At the elbow of a robot's cast lower arm, a round well gives access to eight reducer screws and a grease plug. It needs closing against dust and fingers, and will be opened only for repairs.

The well is 88 mm in diameter, but the milled face round it slopes by 12°, so the opening measures 88 by 90 mm. Its centre is the datum. Four M4 threads, 8 mm deep, lie on a 101 mm circle round it, at 45° to the arm's length. Nothing inside reaches the face. A cable sleeve moves past outside, so there must be no sharp edge and nothing tall. No load acts on the part beyond a hand's pressure. It is in plain view, and should match the painted arm. 400 a year are wanted.

A flat disc is enough, because the face is already milled and nothing stands out of the well. At 110 mm it overlaps the opening by 10 to 11 mm all round and leaves 2.25 mm of metal outside each screw hole.

It is cut from 2 mm DC01 sheet. That is stiff enough under a hand over a 90 mm opening, and stands up little beside the passing sleeve. Holes of 4.5 mm give the M4 screws room for the scatter of the tapped holes.

The laser cuts outline and holes in one go, with no tool to pay for. Tumbling then rounds the edges, which protects the sleeve and helps the paint to hold there.

The part in FreeCAD (millimetres):

```python
"""Elbow lid."""

import math

import FreeCAD as App
import Part
from FreeCAD import Vector

CLEAR = {3: 3.4, 4: 4.5, 5: 5.5, 6: 6.6, 8: 9, 10: 11, 16: 18}


def polar(radius, angle):
    return radius * math.cos(math.radians(angle)), radius * math.sin(math.radians(angle))


def ring(circle, count, start=0):
    """The points of a bolt circle."""
    return [Vector(*polar(circle / 2, start + 360 * k / count), 0) for k in range(count)]


LID_T = 2
LID_D = 110
LID_CIRCLE = 101

lid = Part.makeCylinder(LID_D / 2, LID_T)
holes = [Part.makeCylinder(CLEAR[4] / 2, LID_T + 2, point - Vector(0, 0, 1)) for point in ring(LID_CIRCLE, 4, 45)]

result = lid.cut(holes)
Part.show(result)
```
